A pneumatic slide hangs from its host by a single bracket, screwed to the slide's upright end plate.

Datum: end plate's outer face x = 0, outward +x; z = 0 at its screw line; y = 0 midway between those screws.

- End plate: M5 threads at y = ±14, z = 0. Two 3 mm dowels stand out 3 mm at y = ±19, z = −7.
- Host: a horizontal face at z = 28.5, with M5 bolts from below at x = 17.5, y = ±17.
- In every cycle the tool loads the slide with 170 N toward −x, then 130 N toward +x, at z = −34.5.
- Slide and tool weigh 25 N and hang up to 86 mm behind the host bolts.
- A socket screw behind the plate, at y = 1.5, z = 0, should stay reachable with a 5 mm key.
- Dry indoor air. Low mass is wanted.
- Yearly need: 250.

Bending that reverses in every cycle settles the material. The load acts 61.5 mm below the flange's middle, so thrust gives 10.5 N m and pull 8.0 N m. On a strip 49 mm wide and 3 mm thick (73.5 mm³) that is a swing of ±126 MPa. Aluminium 6061, with a fatigue limit near 96 MPa, would crack. 304 stainless carries it.

At the bolt line the holes leave 38 mm. Pull plus about 2 N m of weight makes 175 MPa there, under a yield of about 230. A jammed tool would use up that margin.

The blank is laser cut and bent once, with a 5 mm inside radius. The flange is 28 mm long and the leg 49.5 mm high. The dowel holes are reamed, so the bracket goes on square without adjustment.

A pointed arch, 16 mm wide between the leg's screws, removes about 18 g. It narrows upward, where the bending moment grows, and leaves the socket screw open to a key.

The part in OpenSCAD (millimetres):

```openscad
// Bracket. x = 0 on the face that lies on the end plate, z = 0 at its screws.

$fn = 96;
eps = 0.01;

LEAD = 0.3;  // lead-in at the mouth of a hole
CORNER = 0.8;  // radius on the corners of the flange and the heels
CLEARANCE = [[3, 3.4], [4, 4.5], [5, 5.5], [6, 6.6]];
DOWEL_D = 3;
DOWEL_SLIP = 0.03;
BRACKET_T = 3;
BRACKET_W = 49;
BRACKET_R = 5;

ARCH_W = 16;
ARCH_APEX = 19;
ARCH_APEX_R = 4;
ARCH_SHOULDER = 3;
ARCH_SHOULDER_R = 12;
ARCH_KNEE = -3.5;
ARCH_FLARE = 7.5;
ARCH_R = 6;
ARCH_HEEL = 4;

BRACKET_TOP = 28.5;
BRACKET_BOTTOM = -21;
FLANGE_L = 28;
FLANGE_HOLES = 34;  // for the host machine's M5 bolts
FLANGE_HOLE_AT = 17.5;
BRACKET_SCREW = 5;  // thread and pitch of the leg's screws
BRACKET_SCREWS = 28;
BRACKET_DOWELS = 38;  // pitch and height of two dowels
BRACKET_DOWEL_Z = -7;

under = BRACKET_TOP - BRACKET_T;
screw_d = lookup(BRACKET_SCREW, CLEARANCE);

function pair(pitch, middle = 0) = [middle - pitch / 2, middle + pitch / 2];

function unit(v) = v / norm(v);

// Points of the arc that rounds corner b, between its neighbours a and c.
function arc(a, b, c) =
    let (
        p = [b[0], b[1]],
        r = b[2],
        u = unit([a[0], a[1]] - p),
        v = unit([c[0], c[1]] - p),
        half = acos(u * v) / 2,
        centre = p + unit(u + v) * r / sin(half),
        from = p + u * r / tan(half) - centre,
        start = atan2(from[1], from[0]),
        turn = (180 - 2 * half) * (cross(u, v) < 0 ? 1 : -1),
        steps = max(1, ceil($fn * abs(turn) / 360))
    )
    [for (k = [0:steps]) centre + r * [cos(start + turn * k / steps), sin(start + turn * k / steps)]];

// A hole down from the face, with a lead-in.
module drilled(d, depth, lead = LEAD) {
    mouth = lead > 0 ? lead + eps : 0;
    rotate_extrude()
        polygon([
            [0, eps], [d / 2 + mouth, eps], [d / 2, -lead],
            [d / 2, -depth - eps], [0, -depth - eps]
        ]);
}

// A face through corners [x, y, radius].
module outline(corners) {
    n = len(corners);
    polygon([
        for (i = [0:n - 1])
            let (c = corners[i])
            each c[2] > 0
                ? arc(corners[(i + n - 1) % n], c, corners[(i + 1) % n])
                : [[c[0], c[1]]]
    ]);
}

// Corners [y, z, radius] of the cut-out in the leg, from heel to heel.
function bracket_arch() =
    let (
        half = ARCH_W / 2,
        side = [
            [BRACKET_W / 2 - ARCH_HEEL, BRACKET_BOTTOM, CORNER],
            [half + ARCH_FLARE, ARCH_KNEE - ARCH_FLARE, ARCH_R],
            [half, ARCH_KNEE, ARCH_R],
            [half, ARCH_SHOULDER, ARCH_SHOULDER_R]
        ]
    )
    concat(
        side,
        [[0, ARCH_APEX, ARCH_APEX_R]],
        [for (i = [len(side) - 1:-1:0]) [-side[i][0], side[i][1], side[i][2]]]
    );

// Side view: the leg, the bend and the flange.
module bent_plate() {
    rotate([90, 0, 0])
        linear_extrude(BRACKET_W + 2 * eps, center = true)
            outline([
                [0, BRACKET_BOTTOM, 0],
                [BRACKET_T, BRACKET_BOTTOM, 0],
                [BRACKET_T, under, BRACKET_R],
                [FLANGE_L, under, 0],
                [FLANGE_L, BRACKET_TOP, 0],
                [0, BRACKET_TOP, BRACKET_R + BRACKET_T]
            ]);
}

// Top view: the flange with its rounded corners.
module flange_plan() {
    translate([0, 0, BRACKET_BOTTOM - eps])
        linear_extrude(BRACKET_TOP - BRACKET_BOTTOM + 2 * eps)
            outline([
                [-eps, -BRACKET_W / 2, 0],
                [FLANGE_L, -BRACKET_W / 2, CORNER],
                [FLANGE_L, BRACKET_W / 2, CORNER],
                [-eps, BRACKET_W / 2, 0]
            ]);
}

// Front view: the leg with its arch and rounded heels.
module leg_front() {
    translate([-eps, 0, 0])
        rotate([90, 0, 90])
            linear_extrude(FLANGE_L + 2 * eps)
                outline(concat(bracket_arch(), [
                    [-BRACKET_W / 2, BRACKET_BOTTOM, CORNER],
                    [-BRACKET_W / 2, BRACKET_TOP + eps, 0],
                    [BRACKET_W / 2, BRACKET_TOP + eps, 0],
                    [BRACKET_W / 2, BRACKET_BOTTOM, CORNER]
                ]));
}

module bracket() {
    difference() {
        intersection() {
            bent_plate();
            flange_plan();
            leg_front();
        }
        for (y = pair(FLANGE_HOLES))
            translate([FLANGE_HOLE_AT, y, BRACKET_TOP])
                drilled(screw_d, BRACKET_T, lead = 0);
        for (y = pair(BRACKET_SCREWS))
            translate([BRACKET_T, y, 0])
                rotate([0, 90, 0])
                    drilled(screw_d, BRACKET_T, lead = 0);
        for (y = pair(BRACKET_DOWELS))
            translate([0, y, BRACKET_DOWEL_Z])
                rotate([0, -90, 0])
                    drilled(DOWEL_D + DOWEL_SLIP, BRACKET_T);
    }
}

bracket();
```
